- Job: carries water from a fixed floor pipe into a leg tube that is fitted later and must still turn freely and move 1 mm up or down.
- Datum: floor, z = 0.
- Below: G1/2 male pipe ending at z = 9.5 mm. Flat washer 21.5 x 12 x 2 mm, 1.6 mm when tight.
- Above: leg tube, 21 mm bore, foot at z = 14.5 mm. The thread outside its foot must stay dry.
- Around: a floor flange is lowered over the part afterwards. Its recess is 27 mm across and 13.5 mm high.
- Access for tightening: from above only.
- Water to 75 °C, 1,000 kPa static. Hidden from view.
- 4,000 a year.

The pipe below needs a tightened joint and the tube above a free one, so this is a threaded cup with a smooth stub on top. It is turned from CW617N brass bar and left unplated.

- **Cup:** 26 mm across and 13 mm high, 0.5 mm clear of the recess all round. The washer's shoulder is at 11 mm, so the tightened foot stays 0.1 mm off the floor. An undercut ends the G1/2 thread and holds the washer.
- **Stub:** 20.7 mm in the 21 mm bore, up to z = 43 mm. Two 18 mm grooves take 2 mm O-rings in a 1.5 mm gap, a 25% squeeze. They seal above the tube's foot, so its thread stays dry.
- **Drive:** the top 12 mm of the bore is a broached hexagon for a 10 mm key, since no spanner reaches the cup from the side. Below it the bore opens to 12 mm, which clears the hexagon's corners and keeps the broached length short.

The part in CadQuery (millimetres):

```python
"""Adapter. Is tightened on the floor's supply pipe first, by a hexagon key; the standpipe then turns and slides on its stub."""

import math

import cadquery as cq

G12 = 20.955
FINE_LEAD = 0.7
ADAPTER_D, ADAPTER_H, ADAPTER_BORE, ADAPTER_KEY_L = 26, 13, 12, 12
INLET_L, INLET_SEAT, INLET_RELIEF_D = 8.5, 11, 21.5  # G1/2 supply, with a flat washer in its undercut
STUB_D, STUB_TOP, STUB_RINGS, STUB_GROOVE_D, STUB_GROOVE_W = 20.7, 43, (35, 39.5), 18, 2.7  # seals in the pipe's bore
KEY_AF = 10


def step(d, z0, z1):
    """A round step on the Z axis."""
    return cq.Workplane("XY", origin=(0, 0, z0)).circle(d / 2).extrude(z1 - z0)


def groove(d, z0, z1):
    """A ring that turns the piece down to d between two heights."""
    return cq.Workplane("XY", origin=(0, 0, z0)).circle(2 * d).circle(d / 2).extrude(z1 - z0)


def key_socket(key, z0, z1):
    """A hole for a hexagon key between two heights."""
    across_corners = (key + 0.1) / math.cos(math.pi / 6)
    return cq.Workplane("XY", origin=(0, 0, z0)).polygon(6, across_corners).extrude(z1 - z0)


adapter = (
    step(ADAPTER_D, 0, ADAPTER_H)
    .union(step(STUB_D, ADAPTER_H, STUB_TOP))
    .faces(">Z")
    .edges()
    .chamfer(FINE_LEAD)
)
for z in STUB_RINGS:
    adapter = adapter.cut(groove(STUB_GROOVE_D, z - STUB_GROOVE_W / 2, z + STUB_GROOVE_W / 2))

result = (
    adapter
    .cut(step(G12, 0, INLET_L))  # G1/2 supply
    .cut(step(INLET_RELIEF_D, INLET_L, INLET_SEAT))
    .cut(step(ADAPTER_BORE, 0, STUB_TOP - ADAPTER_KEY_L))
    .cut(key_socket(KEY_AF, 0, STUB_TOP))
)
```
